An open-topped vehicle body of 3 mm folded steel needs a stiff upper edge on each side, which also carries what sits above it.

1. It is welded along the outside of the body's side wall. Its rear end meets a bulkhead, whose front face is the datum; distances run forward from there.
2. Its top face lies 15 mm above the wall's edge. Rubber buffers with M8 studs stand on it at 107 and 747 mm, each loaded with up to 1.2 kN. A front housing is held by M8 bolts at 847 and 922 mm.
3. Side panels are held on its outer face by M6 screws at 30, 207, 475, 652, 772 and 952 mm.
4. Uneven ground twists the whole body with 1.5 kN m.
5. A cover begins at 1,007 mm, and there is 60 mm of room outward from the wall.
6. Two per vehicle, 600 a year, one for each side. It works in mud and rain.

Twist decides the section. A closed 40 x 40 x 2.3 mm tube has a torsion constant of 37.7³ x 2.3 = 123,000 mm⁴. The same wall slit open has about 600. So I use square tube in mild steel, which welds well to the body, sawn to 992 mm. That carries the last panel screw at 952 mm and stays 15 mm short of the cover.

A 2.3 mm wall is too thin for a good M8 thread, and the inside can't be reached, so the holes are sized for blind rivet nuts: 11 mm for M8 and 9 mm for M6. The nuts go in after coating.

The four upright holes pass through both top and bottom. Rolled over about its length, the rail then serves the other side of the vehicle, and the shop makes one part. The six side holes pierce only the outer wall, so the welded face stays whole.

The model, in CadQuery:

```python
"""Top rail. Drilled on top and underneath, so that it serves either side.

It lies along y, with its outer face toward +x. The bulkhead's front face is at y = RAIL_REAR (506.96),
and forward is -y, so a place d forward of the bulkhead is at y = RAIL_REAR - d.
"""

import cadquery as cq

SHEET = 3.04
TUBE, TUBE_WALL, TUBE_R = 40, 2.3, 4
RIVET_NUT_HOLE = {6: 9, 8: 11}
MID_Y = 75
TUB_L = 870
TUB_REAR = MID_Y + TUB_L / 2
RAIL_FRONT = -485
RAIL_REAR = TUB_REAR - SHEET
FRONT_PANEL, REAR_PANEL = (-355, 344, (-90, 90)), (166, 688, (-311, -134, 134, 311))  # middle, length, screws
PANEL_SCREWS = [mid + s for mid, _, screws in (FRONT_PANEL, REAR_PANEL) for s in screws]
NOSE_BOLTS = (-415, -340)
BUFFERS_Y = (-240, 400)

rail = (
    cq.Workplane("XZ", origin=(0, RAIL_REAR, 0))
    .rect(TUBE, TUBE)
    .extrude(RAIL_REAR - RAIL_FRONT)
    .edges("|Y")
    .fillet(TUBE_R)
    .faces("<Y or >Y")
    .shell(-TUBE_WALL)
)
rail = (
    rail.copyWorkplane(cq.Workplane("XY", origin=(0, 0, TUBE / 2)))
    .pushPoints([(0, y) for y in NOSE_BOLTS + BUFFERS_Y])
    .hole(RIVET_NUT_HOLE[8])
)
rail = (
    rail.copyWorkplane(cq.Workplane("YZ", origin=(TUBE / 2, 0, 0)))
    .pushPoints([(y, 0) for y in PANEL_SCREWS])
    .hole(RIVET_NUT_HOLE[6], 5)
)

result = rail
```
